The hollow arm of a paint robot has a service window at the back, 70 mm wide and 230 mm high. Design its cover.

Round the window is a milled pad, 126 by 286 mm with 8 mm corner radii, centred on it. Six M6 threads stand at x = ±48 and y = -127, 0 and 127 mm from the window's centre. A 2 mm rubber gasket of the pad's outline lies between and should be squeezed to about 1.6 mm.

The room behind is kept at up to 25 mbar above the booth, and the joint must not leak solvent vapour in or water at IP67. Fitters take the cover off by hand tools. Overspray and solvent reach the outside. We build 400 robots a year.

Air pressure is no load here: 2,500 Pa on 70 by 230 mm is 40 N. What counts is that the cover presses the gasket evenly between screws 127 mm apart, and a thin sheet would bow there. I take 4 mm of 5052 aluminium, flat, with no ribs.

Over solid rubber that is not enough. To squeeze a 60 Shore sheet by a fifth takes at least 0.7 MPa, or 20 N on each millimetre of the 28 mm wide rim. Half the plate, 63 by 4 mm, then bows 0.6 mm between two screws even if they hold it stiffly, and the whole squeeze is only 0.4 mm. So I ask the gasket's designer to change the 2 mm sheet for closed-cell sponge rubber, 3 mm thick, since such sheet can be 0.4 mm too thin and at 2 mm might not be squeezed at all. Pressed to 1.6 mm it takes about 0.15 MPa, or 4.2 N on each millimetre of the rim. Even if the end screws hold the plate only like hinges, it then bows 0.25 mm, of a squeeze of 1.4 mm. I also ask for 12 mm screw holes in it. In each lies a plain M6 washer, 1.6 mm thick, which stops the plate at the right squeeze. The model below has only the plate, which stands 1.6 mm off the pad to suit.

The outline follows the pad, 126 by 286 mm with 8 mm corners, so the gasket is covered everywhere and no ledge collects paint. Six plain 6.6 mm holes take hex-head screws, which a fitter can still grip when they are painted over; a socket recess would fill up.

A flat plate with holes is laser-cut in one pass, and tumbling breaks its edges for the hands that lift it off.

The part in build123d (millimetres):

```python
"""Rear plate. The window's centre is at x = 77, y = 557; z counts outward from the pad's milled face, and the plate lies on the squeezed gasket."""

import math
from typing import NamedTuple
from build123d import *

ADD = Mode.ADD
CUT = Mode.SUBTRACT
HERE = Location()
PITCH = {3: 0.5, 4: 0.7, 5: 0.8, 6: 1, 8: 1.25, 10: 1.5, 12: 1.75, 16: 2, 20: 2.5, 24: 3, 30: 2}
CLEAR = {3: 3.4, 4: 4.5, 5: 5.5, 6: 6.6, 8: 9, 10: 11, 12: 13.5, 16: 17.5}
COUNTERBORE = {4: 7.5, 5: 10, 6: 11, 8: 15, 10: 18, 12: 20, 16: 26}
HEX = "ISO4017"
SUNK = "ISO10642"
SQUEEZED = 1.6  # the sponge gasket, as a plain M6 washer at each screw stops the plate
PLATE_T = 4


def grid(xs, ys):
    return [(x, y) for x in xs for y in ys]


def rect(x0, x1, y0, y1, r=0):
    return [(x0, y0, r), (x1, y0, r), (x1, y1, r), (x0, y1, r)]


def corners(points):
    """Each corner of a closed outline with the ways to its neighbours and its radius or chamfer."""
    for before, p, after in zip(points[-1:] + points[:-1], points, points[1:] + points[:1]):
        at = Vector(*p[:2])
        yield at, (Vector(*before[:2]) - at).normalized(), (Vector(*after[:2]) - at).normalized(), p[2] if len(p) > 2 else 0


def chamfered(profile):
    """A turned profile of (diameter, z, chamfer) as (radius, z) points."""
    out = []
    for at, back, on, c in corners([(p[0] / 2, *p[1:]) for p in profile]):
        out += [at + back * c, at + on * c] if c else [at]
    return [(p.X, p.Y) for p in out]


def up(z):
    return Pos(0, 0, z)


def down(z):
    """A face at z that looks along -Z; its y runs against the piece's."""
    return Pos(0, 0, z) * Rot(180, 0, 0)


class Screws(NamedTuple):
    """A pattern of screws: their heads bear on seat, and the thread begins grip below it."""
    standard: str
    d: int
    length: int
    seat: Location
    points: list
    grip: float
    sunk: float = 0

    def places(self, *frames):
        return [frame * self.seat * Pos(*p) for frame in frames or [HERE] for p in self.points]

    @property
    def thread_end(self):
        return self.length + 2 * PITCH[self.d]


PLATE_SEAT = up(SQUEEZED + PLATE_T)
REAR_PLATE = rect(14, 140, 414, 700, 8)
REAR_SCREWS = Screws(HEX, 6, 16, PLATE_SEAT, grid((29, 125), (430, 557, 684)), SQUEEZED + PLATE_T)


def outline(points, on=HERE):
    """A sketch through corners (x, y, radius)."""
    marks = []
    for at, back, ahead, r in corners(points):
        half = math.acos(max(-1, min(1, back.dot(ahead)))) / 2
        reach = r / math.tan(half)
        marks.append((at + back * reach, at + (back + ahead).normalized() * (r / math.sin(half) - r) if r else None, at + ahead * reach))
    with BuildSketch(Plane(on)) as sketch:
        with BuildLine():
            for (start, middle, end), following in zip(marks, marks[1:] + marks[:1]):
                if middle is not None:
                    ThreePointArc(start, middle, end)
                if (following[0] - end).length > 1e-4:
                    Line(end, following[0])
        make_face()
    return sketch.sketch


def slab(points, z0, z1, on=HERE, mode=ADD, draft=0, edge=0):
    """An outline extruded from z0 to z1, with draft toward z1 and a radius on the edge there."""
    with BuildPart() as block:
        extrude(outline(points, up(z0)) if z1 > z0 else outline([(p[0], -p[1], *p[2:]) for p in points], down(z0)), abs(z1 - z0), taper=draft)
        if edge:
            fillet(block.faces().sort_by(Axis.Z)[-1 if z1 > z0 else 0].edges(), edge)
    add(on * block.part, mode=mode)


def turned(profile, places=(HERE,), mode=ADD):
    with BuildPart() as body:
        revolve(outline(chamfered(profile), Plane.XZ.location), Axis.Z)
    add([place * body.part for place in places], mode=mode)


def clearance(screws, *frames):
    d, low = CLEAR[screws.d], -screws.grip - 0.5
    if screws.standard == SUNK:
        head = 2.24 * screws.d
        top = [(d, (d - head) / 2), (head + 0.6, 0.3), (0, 0.3)]
    elif screws.sunk:
        top = [(d, 0), (COUNTERBORE[screws.d], 0), (COUNTERBORE[screws.d], screws.sunk), (0, screws.sunk)]
    else:
        top = [(d, 0), (0, 0)]
    turned([(0, low), (d, low), *top], screws.places(*frames), CUT)


with BuildPart() as plate:
    slab(REAR_PLATE, SQUEEZED, SQUEEZED + PLATE_T)
    clearance(REAR_SCREWS)

result = plate.part
```
